- Holds a servo motor's rear bearing, its brake and its resolver on one axis. Datum z = 0: the back of the brake, + towards the shaft end.
- Housing: 142 mm seat, shoulder at +3; four M4 threads, evenly spaced from 45°, and a 3 mm dowel at 270°, all on a 112 mm circle.
- Brake: 100 mm across; three M5 threads on an 89 mm circle from 75°, dowel at 180°. Its 7 × 7 mm plug passes to the rear near the top, 57.5 mm up.
- Bearing 6204: 47 mm outside, 14 −0.12 mm wide, rear face at −14; must be clamped.
- Shaft nut: 32 mm across, −15 to −21, tightened from behind.
- Resolver: body 36.97 mm, flange 41 mm with its front face at −36; turned to set, then held by three M3 on a 48 mm circle.
- Loads: 160 N across and 200 N along the shaft; 12 N m from the brake. 120 °C.
- 2,000 a year.

Three bought units must share an axis, so the brake's rim, the bearing seat and the resolver seat are turned in one chucking. The blank is a gravity die casting in A356, cast hub up.

The disc is 12 mm thick at its rim and 141.94 mm across, a sliding fit in the housing. A 3 mm rim centres the brake. The bearing seat is 13.85 mm deep, so even the narrowest bearing stands 0.03 mm proud, and the back of the brake clamps its outer ring without a separate cap.

Behind the bearing, a 41 mm bore gives the nut room. It narrows to 37 mm for the resolver, which still lets the 32 mm nut and a sleeve spanner through. The hub is 57 mm across, so the M3 threads for the clamps have 3 mm of metal outside them.

An 11 mm hole at the top passes the brake's plug, so the brake can be fitted on the bench.

The part in CadQuery (millimetres):

```python
"""Bearing carrier. z = 0 is the back of the brake, which its rim centres and a dowel clocks."""

from math import cos, radians, sin, tan
import cadquery as cq

CLEARANCE = {3: 3.4, 4: 4.5, 5: 5.5, 6: 6.6}
PITCH = {3: 0.5, 4: 0.7, 5: 0.8, 6: 1}
DRILL_POINT = 140
LEAD_IN = 0.5
SPIGOT_PLAY = 0.06
BEARING_PLAY = 0.01
DOWEL_D = 3
DOWEL_GRIP = 0.02
DOWEL_HOLE_D = 3.2
SEAT_D = 142
REAR_BEARING, REAR_BEARING_Z = (20, 28.6, 47, 14), -188  # 6204
REAR_SHOULDER_Z, RING_SHOULDER_D = REAR_BEARING_Z + REAR_BEARING[3], 41
BEARING_PROUD = 0.15  # even the narrowest 6204, 0.12 under, stands out of its seat, so that the back of the brake clamps its outer ring
CARRIER_Z, CARRIER_RIM, CARRIER_T = REAR_SHOULDER_Z, 3, 9
CARRIER_HUB_D, CARRIER_L, NUT_ROOM_L = 57, 36, 22.5
CARRIER_PCD, CARRIER_DOWEL_ANGLE = 112, 270  # 15 inside the seat's wall, which leaves room for a chuck of 28 and for the driver
LEAD_HOLE_AT, LEAD_HOLE_D = (0, 57.5), 11  # passes the brake's plug
BRAKE_D = 100
BRAKE_PCD = 89
BRAKE_SCREW_ANGLE = 75
BRAKE_DOWEL_ANGLE = 180
RESOLVER_D = 37
CLAMP_PCD = 48
CLAMP_ANGLE = 30
CLAMP_THREAD = 8


def polar(radius, angle):
    return radius * cos(radians(angle)), radius * sin(radians(angle))


def bolt_circle(diameter, count, start):
    return [polar(diameter / 2, start + 360 / count * k) for k in range(count)]


CARRIER_SCREWS = bolt_circle(CARRIER_PCD, 4, 45)
CARRIER_DOWEL_AT = polar(CARRIER_PCD / 2, CARRIER_DOWEL_ANGLE)
BRAKE_DOWEL_AT = polar(BRAKE_PCD / 2, BRAKE_DOWEL_ANGLE)
BRAKE_SCREWS = bolt_circle(BRAKE_PCD, 3, BRAKE_SCREW_ANGLE)
CLAMP_SCREWS = bolt_circle(CLAMP_PCD, 3, CLAMP_ANGLE)


def chamfered(corners):
    """A turned contour as (radius, z) points, from corners (diameter, z) or (diameter, z, chamfer)."""
    spots = [cq.Vector(corner[0] / 2, corner[1]) for corner in corners]
    points = []
    for k, corner in enumerate(corners):
        if len(corner) == 2:
            points.append(spots[k])
        else:
            points += [spots[k] + (spots[j] - spots[k]).normalized() * corner[2] for j in (k - 1, (k + 1) % len(spots))]
    return [(point.x, point.y) for point in points]


def half_section(corners):
    """The half section of a turned shape, to be revolved about z."""
    return cq.Workplane("XZ").polyline(chamfered(corners)).close()


def drilled(diameter, depth):
    """A blind hole with the drill's point, from z = 0 down."""
    point = diameter / 2 / tan(radians(DRILL_POINT / 2))
    return half_section([(0, 0), (0, -depth - point), (diameter, -depth), (diameter, 0)]).revolve(360, (0, 0, 0), (0, 1, 0))


def core_depth(size, thread):
    return thread + 2.5 * PITCH[size]


def tapped(size, thread):
    """A blind tapped hole, from z = 0 down."""
    core = drilled(size - PITCH[size], core_depth(size, thread))
    return core.union(cq.Workplane("XY").circle(size / 2).extrude(-thread))


CARRIER_D = SEAT_D - SPIGOT_PLAY
BEARING_FLOOR = REAR_BEARING_Z - CARRIER_Z
CARRIER_BORE = [
    (BRAKE_D + SPIGOT_PLAY, CARRIER_RIM, LEAD_IN), (BRAKE_D + SPIGOT_PLAY, -BEARING_PROUD),
    (REAR_BEARING[2] + BEARING_PLAY, -BEARING_PROUD, LEAD_IN), (REAR_BEARING[2] + BEARING_PLAY, BEARING_FLOOR),
    (RING_SHOULDER_D, BEARING_FLOOR), (RING_SHOULDER_D, -NUT_ROOM_L), (RESOLVER_D, -NUT_ROOM_L)]
CARRIER_BACK = [
    (RESOLVER_D, -CARRIER_L, LEAD_IN), (CARRIER_HUB_D, -CARRIER_L, LEAD_IN), (CARRIER_HUB_D, -CARRIER_T, LEAD_IN),
    (CARRIER_D, -CARRIER_T, LEAD_IN), (CARRIER_D, CARRIER_RIM, LEAD_IN)]

clamp_hole = tapped(3, CLAMP_THREAD).rotate((0, 0, 0), (1, 0, 0), 180)
carrier = (
    half_section(CARRIER_BORE + CARRIER_BACK)
    .revolve(360, (0, 0, 0), (0, 1, 0))
    .copyWorkplane(cq.Workplane("XY", origin=(0, 0, CARRIER_RIM)))
    .pushPoints(CARRIER_SCREWS).hole(CLEARANCE[4])
    .pushPoints(BRAKE_SCREWS).hole(CLEARANCE[5])
    .pushPoints([CARRIER_DOWEL_AT]).hole(DOWEL_HOLE_D)
    .pushPoints([BRAKE_DOWEL_AT]).hole(DOWEL_D - DOWEL_GRIP)
    .pushPoints([LEAD_HOLE_AT]).hole(LEAD_HOLE_D)
)
for x, y in CLAMP_SCREWS:
    carrier = carrier.cut(clamp_hole.translate((x, y, -CARRIER_L)))

result = carrier
```
